- The neck of a silver-looking pocket watch: it guides the winding stem and carries the bow. 10,000 a year.
- Datum: case centre, distances outward along the stem.
- Case ring: a flat at 28.5 mm with a 4.5 mm hole. Nothing may reach further in than 26.5 mm, where a spring moves.
- Stem: 2.96 mm, turns and slides 0.8 mm inward.
- Stem retainer: M1.6 × 2.5 screw from the back at 35.5 mm, head 3.8 × 0.6 mm. Its tip must stand 1.0 mm from the stem's axis.
- Crown: hollow 8.7 mm across, mouth at 38.6 mm, floor at 40.4 mm. The floor must land on this part after 0.8 mm.
- Bow: 2.2 mm wire, its ends facing each other on a cross axis at 35.5 mm, 5 mm apart. It swings 146° each way.
- Load: 30 N through the bow.

Two sockets have to stand out sideways from a round neck, which bar turning can't give without much waste. I strike the piece hot in brass CW617N with the ears on the parting line, then turn and bore it. It is silver-plated only after it is soldered into the ring, as the heat of hard solder would spoil the plate.

The barrel is 8.6 mm across and narrows to 8.3 mm at its end, so the crown's hollow passes over it. The end lies at 39.6 mm and stops the crown after 0.8 mm. The ears measure 10.2 mm across. Their 2.3 mm sockets are 2.6 mm deep with countersunk mouths, and 1 mm of wall remains to the 3 mm stem bore, or 0.83 mm under the small pit that the countersink's point leaves. The screw's seat lies 3.5 mm from the axis, which puts its tip at 1.0 mm and sinks the head at its middle. Where the barrel curves away to the sides, the head's edges stand about 0.3 mm proud.

A 4.45 mm spigot, 2 mm long, is soldered into the ring. When the bow is pulled to the front or back, 30 N at the ears, 7 mm out, bends it at about 31 MPa.

The model, in CadQuery:

```python
"""Pendant."""

import math

import cadquery as cq

GAP = 0.05
SCREW_D = 1.6
HEAD_SEAT = 4
CHANNEL_R = 26.5
FOOT_Y = 28.5
EAR_Y = 35.5
PENDANT_END = 39.6
PENDANT_D = 8.6
SPIGOT_D = 4.5
STEM_BORE = 3
PENDANT_SIDE = [(3.6, FOOT_Y), (4.5, 29.3, -0.9), (3.9, 30.1, -0.9), (3.3, 31, 1), (4.25, 32, 1), (4.6, 32.4, -0.4),
                (PENDANT_D / 2, 32.8, -0.45), (4.15, PENDANT_END)]  # it narrows a little to clear the crown's hollow
EAR_FLOOR, EAR_END, EAR_BORE, EAR_MOUTH, EAR_SINK, EAR_BLEND = 2.5, 5.1, 2.3, 3.2, 60, 0.8  # the socket for the bow's end
EAR_SIDE = [(0, EAR_FLOOR), (2.75, EAR_FLOOR), (1.85, 4.9), (1.55, EAR_END, -0.33), (0, EAR_END + 0.2, -7)]
EARS = [cq.Location((0, 0, EAR_Y), (0, 1, 0), side) for side in (90, -90)]
STEM_SCREW_Z = -3.5


def turned(points):
    """The solid turned about Z from a profile."""
    profile = cq.Workplane("YZ").moveTo(*points[0])
    for x, y, *radius in points[1:]:
        profile = profile.radiusArc((x, y), radius[0]) if radius else profile.lineTo(x, y)
    return profile.close().revolve(360, (0, 0), (0, 1))


def eared(profile):
    """The pendant's body, with the ears that flare out of its barrel."""
    ear = turned(EAR_SIDE).val()
    body = turned(profile)
    for place in EARS:
        body = body.union(ear.moved(place))
    return body.edges("%BSPLINE").fillet(EAR_BLEND)


spigot = (SPIGOT_D - GAP) / 2
part = eared([(0, CHANNEL_R), (spigot, CHANNEL_R), (spigot, FOOT_Y), *PENDANT_SIDE, (0, PENDANT_END)])
part = part.faces(">Z").workplane().hole(STEM_BORE)

# the countersink's point reaches a little below the socket's floor
slope = math.tan(math.radians(EAR_SINK / 2))
socket = turned([
    (0, EAR_END - EAR_MOUTH / 2 / slope),
    (EAR_MOUTH / 2 - (EAR_END - EAR_FLOOR) * slope, EAR_FLOOR),
    (EAR_BORE / 2, EAR_FLOOR),
    (EAR_BORE / 2, EAR_END - (EAR_MOUTH - EAR_BORE) / 2 / slope),
    (EAR_MOUTH / 2, EAR_END),
    (EAR_MOUTH / 2, EAR_END + 1),
    (0, EAR_END + 1),
]).val()
for place in EARS:
    part = part.cut(socket.moved(place))

# the screw that keeps the stem in
part = (
    part.copyWorkplane(cq.Workplane("ZX", origin=(0, PENDANT_D / 2, EAR_Y)))
    .pushPoints([(0, 0)])
    .cboreHole(SCREW_D, HEAD_SEAT, PENDANT_D / 2 + STEM_SCREW_Z, PENDANT_D / 2)
)

result = part
```
